A tracking camera watches the patient's head from an arm that folds round the foot of the couch. This part is the arm between hinge and camera.

Take the hinge axis as datum. The hinge piece has a round socket, 32.1 mm in bore and 45 mm deep, pointing toward the foot; its bottom is 50 mm from the axis. The camera's clamp turns on a 32 mm round, is 40 mm wide, and must sit with its middle 567 mm footward of the hinge axis and 364 mm across from the socket's axis, toward the couch's middle. Its own axis runs across the couch. Two collars, 32.1 mm in bore and 16 mm wide, are glued round the tube: one beside the clamp, and one that comes to rest on the couch's side rail.

Camera and clamp weigh about 1.2 kg. The hinge slips at 14 N m if someone pushes the arm. A 4 mm cable should run out of sight all the way. The arm is handled and wiped every day.

One bent tube does the whole job: it carries the camera, fits both round seats and hides the cable. A welded corner would leave a seam to clean and a sharp turn for the cable.

I choose stainless steel 304, 32 mm outside with a 2 mm wall, painted. Its section modulus is 1,331 mm³, so the 14 N m at which the hinge slips gives 14,000 / 1,331 = 11 MPa. But the hinge gives way only about its own axis, and not at the ends of its travel. There, a push of 200 N at the camera, square to the arm, bends the tube most at the socket's mouth, 95 mm from the axis, with 200 × (567 − 95) = 94,400 N mm, and twists it with 200 × 364 = 72,800 N mm. Together that is √(94,400² + 0.75 × 72,800²) / 1,331 = 85 MPa, about two fifths of what 304 bears before it yields. The 28 mm bore takes the 4 mm cable easily.

The paint must stay off the seats. A usual coat of 0.06 mm makes the tube 32.12 mm, which no longer enters the 32.1 mm socket or collars, and the clamp would wear it through. So the collars are glued on first. They, the 45 mm that is glued into the socket and the last 40 mm, under the clamp, are then masked.

From the socket's bottom the centre line runs 517 mm to the corner, then 384 mm across. The second leg ends 20 mm past the camera's middle, so the 40 mm clamp sits fully on the tube.

The single 90° bend has a centre-line radius of 110 mm, 3.4 times the diameter, which the wall takes without folding. It leaves 274 mm of straight tube for the clamp to turn on.

CAD program (build123d, mm):

```python
"""Camera tube. The origin is on its centre line at the socket's bottom, 50 footward of the hinge axis; -x points to the couch's foot, -y to its middle."""

from build123d import *

PIVOT_X, PIVOT_Z, TUBE_Y, TUBE_D, TUBE_WALL, TUBE_R, TUBE_FOOT, TUBE_END = -1833, 660, 364, 32, 2, 110, -2400, -20
KNUCKLE_L = 95
SOCKET_L = 45
TUBE_START = Vector(PIVOT_X - KNUCKLE_L + SOCKET_L, TUBE_Y, PIVOT_Z)
TUBE_LEGS = (TUBE_START.X - TUBE_FOOT, TUBE_Y - TUBE_END)

with BuildPart() as tube:
    with BuildLine():
        FilletPolyline((0, 0), (-TUBE_LEGS[0], 0), (-TUBE_LEGS[0], -TUBE_LEGS[1]), radius=TUBE_R)
    with BuildSketch(Plane.YZ):
        Circle(TUBE_D / 2)
        Circle(TUBE_D / 2 - TUBE_WALL, mode=Mode.SUBTRACT)
    sweep()

result = tube.part
```
